Riggers balance a flying camera frame by sliding a clamp along a 40 mm square anodised tube. They need marks to set it by and to find a setting again.

Heights count from the pivot. This scale covers the tube's flat outer face above the clamp, between a steel safety bond that ends at 117 mm and a strap that starts at 229 mm. The clamp's upper edge stands at 41 mm. Between it and this scale lie a 48 mm scale that starts at 43 mm, a lower strap that starts at 94 mm, and the bond. A cable outlet is glued to the tube's side from 120 to 152 mm, in the way of the clamp's ears. The clamp must be able to slide over it: its relief is 19 mm wide and 1 mm deep, centred on the face. The marks must be readable at arm's length on a black tube, and must not wear off under the clamp or in rain. Steps of 10 mm are fine enough. One per frame, ten a year.

Marks cut into the tube itself would break its anodising, and a worn scale couldn't be replaced. So it is a strip of white PET film, glued on.

It is 17 mm wide and 0.5 mm thick. In the clamp's relief that leaves 1 mm at each side and 0.5 mm above, so the relief would clear it. At 80 mm long it fits between bond and strap.

Seven ticks, 10 mm apart, are engraved 0.3 mm deep by the same laser that cuts the outline. Sunk into the film, they can't be rubbed off as print could. Each is 7 mm long and 0.3 mm wide. The laser leaves them almost as white as the film, so black paint is wiped into them before the strip is glued on. There are no figures: the rigger is meant to count ticks from the clamp's edge.

As drawn, that edge never gets here. The lower strap stops it at 94 mm; with strap and bond taken off, the cable outlet stops it at 120 mm, and the first tick is at 128 mm. So this strip can't show a setting, and no change to the strip itself cures that. The choice is the lead engineer's. Leaving it off is the better way: the 48 mm scale below already marks the clamp's way up to the strap. To make use of it, the lower strap and the bond would need another place, and the outlet, with the plug in the other tube's matching slot, would have to sit 70 mm higher. Until that is settled, the program draws the strip.

CAD program (CadQuery, mm):

```python
"""Upper scale. Y runs up the tube from the strip's lower end, which sits 118 mm above the pivot; Z runs out from the glued face."""

import cadquery as cq

FILM = 0.5
SCALES, SCALE_WIDTH, SCALE_STEP = {"Upper": (118, 80), "Middle": (43, 48), "Lower": (-112, 70)}, 17, 10

length = SCALES["Upper"][1]

result = (
    cq.Workplane("XY")
    .box(SCALE_WIDTH, length, FILM, centered=(True, False, False))
    .edges("|Z")
    .fillet(0.5)
    .faces(">Z")
    .workplane(origin=(0, length / 2, FILM))
    .rarray(1, SCALE_STEP, 1, (length - 4) // SCALE_STEP)
    .rect(7, 0.3)
    .cutBlind(-0.3)  # filled with black paint
)
```
